A landing leg spans a drone's belly and carries a skid on each side. Measured from the ground and the centre line, its top seats at z 240 under four spacers for M5 screws, 36 apart fore and aft and 90 across. The skids are 25 mm tubes lying on the ground with centres at y ±257, and each is held by one M5 screw through its inner side at z 12.5. In a hard landing each foot takes 270 N upward, and the leg should give a little rather than pass on the shock. Crews carry the aircraft by its legs, outdoors, and 120 are needed a year.

One strip bent to shape is spring and structure at once. The worst section is across the screw holes: 270 N x 212 mm = 57 N m, and (56 - 11) x 5² / 6 = 187.5 mm³ gives 305 MPa. That is above the yield of 6061, so I use 5 mm 7075-T6, which has about 500.

The blank is laser-cut and then rolled, with inside radii of 60 mm at the knee and 40 at the ankle, because this hard alloy would crack in a tight bend. Between them it slopes at 55° and tapers from 56 to 26 mm, as the bending moment falls towards the foot. The foot stands upright against the skid's inner side and stops 3 mm above ground, so the tube does the sliding.

Edges are broken by 0.3 mm for the hands that carry it, and the leg is anodised against weather.

The model, in CadQuery:

```python
"""Leg."""

import math
import cadquery as cq

CLEAR = {2.2: 2.5, 2.9: 3.2, 3: 3.4, 4: 4.5, 5: 5.5, 6: 6.6}  # clearance holes
LEG_TOP = 240
LEG_THICK = 5
LEG_WIDTHS = (56, 26)
LEG_FLAT, LEG_RADII, LEG_ANGLE, LEG_END_Z, LEG_SCREWS = 75, (60, 40), 55, 3, (36, 90)
SKID_Y = 257
SKID_D = 25
LEG_BREAK = 0.3  # the cut edges are broken, for the hands that carry it by its legs


def sin(a):
    return math.sin(math.radians(a))


def cos(a):
    return math.cos(math.radians(a))


LEG_FOOT_Y = SKID_Y - SKID_D / 2


def leg_section(width):
    """A cross-section under a place on the leg's upper face."""
    return (
        cq.Sketch()
        .push([(0, -LEG_THICK / 2)])
        .rect(width, LEG_THICK)
        .reset()
        .vertices()
        .chamfer(LEG_BREAK)
        .reset()
    )


def leg_plane(y, z, slope):
    """The plane across the leg at a place on its upper face, where that falls by slope."""
    return cq.Workplane(cq.Plane((0, y, z), (1, 0, 0), (0, -cos(slope), sin(slope))))


# The right half of the leg's front view: knee and ankle, each an arc
outer = [r + LEG_THICK for r in LEG_RADII]
knee_z = LEG_TOP - outer[0]
slant = (LEG_FOOT_Y - outer[1] - LEG_FLAT - (outer[0] - outer[1]) * sin(LEG_ANGLE)) / cos(LEG_ANGLE)
ankle_z = knee_z + (outer[0] - outer[1]) * cos(LEG_ANGLE) - slant * sin(LEG_ANGLE)

wide, narrow = (leg_section(width) for width in LEG_WIDTHS)
flat = leg_plane(LEG_FLAT, LEG_TOP, 0).placeSketch(wide)
upright = leg_plane(LEG_FOOT_Y, ankle_z, 90).placeSketch(narrow)
taper = leg_plane(
    LEG_FLAT + outer[0] * sin(LEG_ANGLE), knee_z + outer[0] * cos(LEG_ANGLE), LEG_ANGLE
).placeSketch(wide, narrow.moved(cq.Location(cq.Vector(0, 0, -slant))))

leg = (
    flat.extrude(LEG_FLAT)
    .union(flat.revolve(LEG_ANGLE, (0, -outer[0]), (-1, -outer[0])))
    .union(taper.loft(ruled=True))
    .union(upright.revolve(90 - LEG_ANGLE, (0, -outer[1]), (1, -outer[1])))
    .union(upright.extrude(LEG_END_Z - ankle_z))
)
leg = leg.faces("<Z").edges("|X").chamfer(LEG_BREAK)
leg = leg.cut(
    cq.Workplane("XZ", origin=(0, LEG_FOOT_Y, SKID_D / 2)).circle(CLEAR[5] / 2).extrude(LEG_THICK)
)
leg = leg.mirror("XZ", union=True)
leg = leg.cut(
    cq.Workplane("XY", origin=(0, 0, LEG_TOP))
    .rarray(*LEG_SCREWS, 2, 2)
    .circle(CLEAR[5] / 2)
    .extrude(-LEG_THICK)
)

result = leg
```
